At the front end of a long drive shaft in a robot's forearm, a small gear passes the torque to a parallel wheel. Take the shaft's front end as zero and measure rearward.

The shaft is bright bar of 9.525 mm, with a 3 mm cross hole at 5 mm for a spring pin 18 mm long. The mating wheel has 36 teeth of module 1, lies at 10–18 mm, and stands 30 mm away on fixed centres; the mesh needs 0.05 mm of play, shared equally. A bush flange begins at 18.1 mm. Ahead of 7 mm, the only room round the shaft is a Ø28 pocket, whose floor lies 2 mm in front of the shaft's end.

Torque is 2 N m at most, reversing, in grease. Flanks cannot be ground. One per robot, 1,000 a year.

With 30 mm centres and 36 teeth on the wheel, the pinion has 24 teeth and is 26 mm over the tips. Its teeth are 8 mm wide, level with the wheel's, and end 0.1 mm short of the bush flange.

All the spare length is in front, so the hub points that way: Ø18 and 10 mm long, inside the Ø28 pocket. Ø18 is also below the 21.5 mm root, so the hob runs out freely, and it matches the pin's length. The cross hole is 13 mm from the toothed end, which puts it on the shaft's hole.

The 9.56 mm bore slides on to bright bar without grinding the shaft. Two newton metres load the pin with only about 210 N at each side.

I turn and hob it from 16MnCr5 and nitride it, which needs no quench; the bore is then ground true to the pitch line.

CAD program (FreeCAD, mm):

```python
"""Inner pinion. z = 0 is the toothed end, 18 mm behind the shaft's front end, and z runs forward."""

import FreeCAD as App
import Part
from FreeCAD import Vector
from math import acos, cos, pi, radians, sin, tan

LEAD_IN = 0.5  # chamfer on seats, spigots and shaft ends
FIXED_PLAY = 0.025
MODULE, COUNT, TEETH_END = 1, 24, 8
CROSS_PIN = 3
PIN_AT = 13
SHAFT_R, BORE_R, LENGTH = 18 / 2, 9.56 / 2, 18


def half_tooth(module, count, r, backlash):
    """Half the angle that a 20 degree involute tooth covers at a radius."""
    involute = lambda angle: tan(angle) - angle
    base = module * count / 2 * cos(radians(20))
    return (pi / 2 - backlash / module) / count + involute(radians(20)) - involute(acos(min(base / r, 1)))


def toothed_bar(module, count, length, play):
    root, top = module * (count / 2 - 1.25), module * (count / 2 + 1.1)
    foot = module * count / 2 * cos(radians(20))
    middle = (foot + top) / 2

    def at(r, k, side):
        turned = 2 * pi * k / count + side * half_tooth(module, count, r, play)
        return Vector(r * cos(turned), r * sin(turned), 0)

    edges = []
    for k in range(count):
        edges += [
            Part.LineSegment(at(root, k, -1), at(foot, k, -1)).toShape(),
            Part.Arc(at(foot, k, -1), at(middle, k, -1), at(top, k, -1)).toShape(),
            Part.LineSegment(at(top, k, -1), at(top, k, 1)).toShape(),
            Part.Arc(at(top, k, 1), at(middle, k, 1), at(foot, k, 1)).toShape(),
            Part.LineSegment(at(foot, k, 1), at(root, k, 1)).toShape(),
            Part.LineSegment(at(root, k, 1), at(root, (k + 1) % count, -1)).toShape(),
        ]
    return Part.Face(Part.Wire(edges)).extrude(Vector(0, 0, length))


# Turned blank, as (radius, z)
tip = MODULE * (COUNT + 2) / 2
profile = [
    (tip - LEAD_IN, 0),
    (tip, LEAD_IN),
    (tip, TEETH_END - LEAD_IN),
    (tip - LEAD_IN, TEETH_END),
    (SHAFT_R, TEETH_END),
    (SHAFT_R, LENGTH - LEAD_IN),
    (SHAFT_R - LEAD_IN, LENGTH),
    (BORE_R + LEAD_IN, LENGTH),
    (BORE_R, LENGTH - LEAD_IN),
    (BORE_R, LEAD_IN),
    (BORE_R + LEAD_IN, 0),
]
outline = Part.makePolygon([Vector(r, 0, z) for r, z in profile + profile[:1]])
pinion = Part.Face(outline).revolve(Vector(0, 0, 0), Vector(0, 0, 1), 360)
# The seam goes in a gap between two teeth, clear of the cross hole
pinion.rotate(Vector(0, 0, 0), Vector(0, 0, 1), 6.5 * 360 / COUNT)

# Cross hole for the pin
pinion = pinion.cut(Part.makeCylinder(CROSS_PIN / 2, 2 * SHAFT_R + 2, Vector(-SHAFT_R - 1, 0, PIN_AT), Vector(1, 0, 0)))

# Gaps between the teeth
gaps = Part.makeCylinder(tip + 1.1 * MODULE, TEETH_END).cut(toothed_bar(MODULE, COUNT, TEETH_END, FIXED_PLAY))
pinion = pinion.cut(gaps)

result = pinion
Part.show(result)
```
